In one cheek of the robot's wrist a drive has to cross from one shaft to a parallel one, 114 mm away, at the same speed. A pair of equal gears will do it, and you are designing that gear.

Take the outer face of the shafts' bearings as datum. The shafts are 15 mm across, ground to k5 and so about 0.006 over size, and end 25 mm out, each with a seat for a 5 x 5 x 12 key centred at 16. Screw heads beside the bearings stand 6 mm out, and the cover's inner face is at 26. The pocket round each shaft is 124 mm across.

Each shaft carries 8.3 N m, 23 at peak, both ways, at up to 3,240 rpm in grease. Play in the mesh should be about 0.12 mm. That makes 600 gears a year.

Equal speed on 114 mm centres means a pitch diameter of 114 mm for both: 57 teeth of module 2. The tips are then 118 mm across, 3 mm clear of the pocket all round.

Peak torque puts 23 / 0.057 = 400 N on a tooth, which is little for a face 14 mm wide. That width leaves 3 mm to the screw heads and 3 to the cover.

Speed decides the rest. The rim runs at 19 m/s, where rough or distorted teeth would be loud and wear. The blank is turned, broached and hobbed in 16MnCr5 and case-hardened, and then flanks and bore are ground. Each tooth is 0.06 mm thin, so a pair has the 0.12 mm asked for.

The bore is tight on the shaft and has a keyway, so that reversals do not work the hub loose. It is ground to 14.991 mm, 0.015 under the shaft. Warming the gear from 20 to 140 C, which its hardened teeth bear, opens it by 15 x 0.0000115 x 120 = 0.021, so it slides on with 0.006 to spare. A bore of 14.985 mm, 0.015 under the nominal 15, would be 0.021 under the real shaft and stick on its way on.

The part in build123d (millimetres):

```python
"""Idler gear. Its inner face is on z = 0, 9 mm out from the bearings' outer face, and z runs outward."""

import math
from collections import namedtuple
from build123d import *

LEAD_IN = 0.8
HUB_FIT = {15: 0.009, 25: 0.03, 30: 0.03, 45: 0.04, 130: 0.09}  # shaft: how far a keyed hub's bore lies under the shaft's nominal size; the shaft of 15 is itself 0.006 over
KEY = {15: (5, 5, 3), 22: (6, 6, 3.5), 25: (8, 7, 4), 30: (8, 7, 4), 35: (10, 8, 5), 45: (5, 5, 2.5), 130: (10, 8, 5)}
WRIST_MODULE = 2
IDLER_TEETH = 57
WHEEL_WIDTH = 14


def up(z, x=0, y=0):
    return Plane((x, y, z), (1, 0, 0), (0, 0, 1))


def ahead(x, y=0, z=0):
    return Plane((x, y, z), (0, 1, 0), (1, 0, 0))


def polar(radius, angle):
    return radius * math.cos(math.radians(angle)), radius * math.sin(math.radians(angle))


def outline(corners):
    """A sketch through corners (x, y); a third number rounds that corner, or chamfers it if negative."""
    if sum(a[0] * b[1] - a[1] * b[0] for a, b in zip(corners, [*corners[1:], corners[0]])) < 0:
        corners = corners[::-1]
    points, turns = [Vector(*c[:2]) for c in corners], []
    for k, (corner, p) in enumerate(zip(corners, points)):
        size = corner[2] if len(corner) > 2 else 0
        a, b = (points[k - 1] - p).normalized(), (points[(k + 1) % len(points)] - p).normalized()
        half = math.radians(a.get_angle(b)) / 2
        back = size / math.tan(half) if size > 0 else -size
        crown = [p + (a + b).normalized() * (size / math.sin(half) - size)] if size > 0 else []
        turns.append([p + a * back, *crown, p + b * back] if size else [p])
    edges = []
    for turn, following in zip(turns, [*turns[1:], turns[0]]):
        if len(turn) > 1:
            edges.append(Edge.make_three_point_arc(*turn) if len(turn) == 3 else Edge.make_line(*turn))
        if (turn[-1] - following[0]).length > 1e-6:
            edges.append(Edge.make_line(turn[-1], following[0]))
    return Face(Wire(edges))


def oblong(x0, x1, y0, y1, radius=0):
    return [(x0, y0, radius), (x1, y0, radius), (x1, y1, radius), (x0, y1, radius)]


def turn(profile, plane=Plane.XY, mode=Mode.ADD):
    """Revolves a profile of (radius, height) about the plane's normal."""
    revolve(plane.location * (Plane.XZ.location * outline(profile)), Axis(plane.origin, plane.z_dir), mode=mode)


def pad(corners, plane, height, mode=Mode.ADD):
    extrude(plane.location * outline(corners), height, dir=plane.z_dir, mode=mode)


Seat = namedtuple("Seat", "plane d height spigot fit", defaults=(0, 0))
Flat = namedtuple("Flat", "plane width length height")
Rim = namedtuple("Rim", "plane corners height")
Keyseat = namedtuple("Keyseat", "plane width length depth")
Chamfer = namedtuple("Chamfer", "plane length")
Sinks = namedtuple("Sinks", "plane spots d")


def cutters(cut):
    """The solids that a machined feature takes away."""
    with BuildPart() as tool:
        if isinstance(cut, Flat):
            Box(cut.width, cut.length, cut.height, align=(Align.CENTER, Align.CENTER, Align.MIN))
        elif isinstance(cut, Rim):
            pad(cut.corners, Plane.XY, cut.height)
        elif isinstance(cut, Keyseat):
            with BuildSketch():
                SlotOverall(cut.length, cut.width)
            extrude(amount=cut.depth, both=True)
        elif isinstance(cut, Sinks):
            turn([(0, -2), (cut.d / 2 - 2, -2), (cut.d / 2 + 1, 1), (0, 1)])
        elif isinstance(cut, Chamfer):
            pad([(LEAD_IN + 1, 1), (-1, 1), (-1, -LEAD_IN - 1)], ahead(-cut.length / 2), cut.length)
        elif isinstance(cut, Seat):
            r, s, c = cut.d / 2, cut.spigot / 2, LEAD_IN
            wall = [(r, cut.fit - c), (r + c, cut.fit)] if cut.fit and not s else [(r, cut.height)]
            core = list(dict.fromkeys([(s - c, cut.height), (s - c, cut.fit), (s, cut.fit - c)])) if cut.fit and s else [(s, cut.height)]
            turn([(s, 0), (r, 0), *wall, *core])
        else:
            r, drill = cut.d / 2, (cut.d - cut.pitch) / 2
            mouth = [(r, 0), (cut.spot[0] / 2, 0), (cut.spot[0] / 2, cut.spot[1]), (0, cut.spot[1])] if cut.spot else [(r, 0), (0, 0)]
            floor = [(drill, -cut.depth), (drill, -cut.thread), (r, -cut.thread)] if 0 < cut.thread < cut.depth else [(r, -cut.depth)]
            turn([(0, -cut.depth), *floor, *mouth])
    return [cut.plane.location * Pos(*spot) * tool.part for spot in ([(0, 0)] if isinstance(cut, (Seat, Flat, Rim, Keyseat, Chamfer)) else cut.spots)]


def machine(cuts):
    if cuts:
        add([tool for cut in cuts for tool in cutters(cut)], mode=Mode.SUBTRACT)


def keyway_top(shaft):
    return shaft / 2 + KEY[shaft][1] - KEY[shaft][2] + 0.3


def keyway(shaft, z0, z1):
    """Cuts a hub's keyway (DIN 6885) on the +x side."""
    pad(oblong(0, keyway_top(shaft), -KEY[shaft][0] / 2, KEY[shaft][0] / 2), up(z0), z1 - z0, Mode.SUBTRACT)


Gear = namedtuple("Gear", "module teeth blank shaft keyed toothed grooves", defaults=((),))
BACKLASH = 0.06


def tip(module, teeth):
    return module * (teeth + 2) / 2


def tight(shaft):
    return (shaft - HUB_FIT[shaft]) / 2


def plain_gear(module, teeth, shaft, width):
    r = tip(module, teeth)
    return Gear(module, teeth, [(tight(shaft), 0, -0.5), (r, 0), (r, width), (tight(shaft), width, -0.5)], shaft, (0, width), (0, width))


IDLER_GEAR = plain_gear(WRIST_MODULE, IDLER_TEETH, 15, WHEEL_WIDTH)


def half_tooth(module, teeth, radius, backlash):
    """Half the angle that a 20 degree involute tooth spans at this radius."""
    pitch, pressure = module * teeth / 2, math.radians(20)
    at = math.acos(min(1, pitch * math.cos(pressure) / radius))
    return math.degrees((math.pi * module / 2 - backlash) / (2 * pitch) + math.tan(pressure) - pressure - math.tan(at) + at)


gear = IDLER_GEAR

root, top = gear.module * (gear.teeth / 2 - 1.25), tip(gear.module, gear.teeth)
foot = max(root, gear.module * gear.teeth / 2 * math.cos(math.radians(20)))
side = [(r, half_tooth(gear.module, gear.teeth, r, BACKLASH)) for r in (foot, 0.55 * foot + 0.45 * top, top + 0.3)]
step, edges = 360 / gear.teeth, []
rising, falling = [polar(r, step - a) for r, a in side], [polar(r, a) for r, a in side]
floor = [falling[0], *([polar(root, side[0][1]), polar(root, step - side[0][1])] if foot > root else []), rising[0]]
edges += [Edge.make_three_point_arc(*rising), Edge.make_line(rising[-1], falling[-1]), Edge.make_three_point_arc(*falling[::-1])]
edges += [Edge.make_line(a, b) for a, b in zip(floor, floor[1:])]
gap = Solid.extrude(Pos(0, 0, gear.toothed[0]) * Face(Wire(edges)), (0, 0, gear.toothed[1] - gear.toothed[0]))
with BuildPart() as wheel:
    turn(gear.blank)
    machine(gear.grooves)
    keyway(gear.shaft, *gear.keyed)
    with PolarLocations(0, gear.teeth):
        add(gap, mode=Mode.SUBTRACT)

result = wheel.part
```
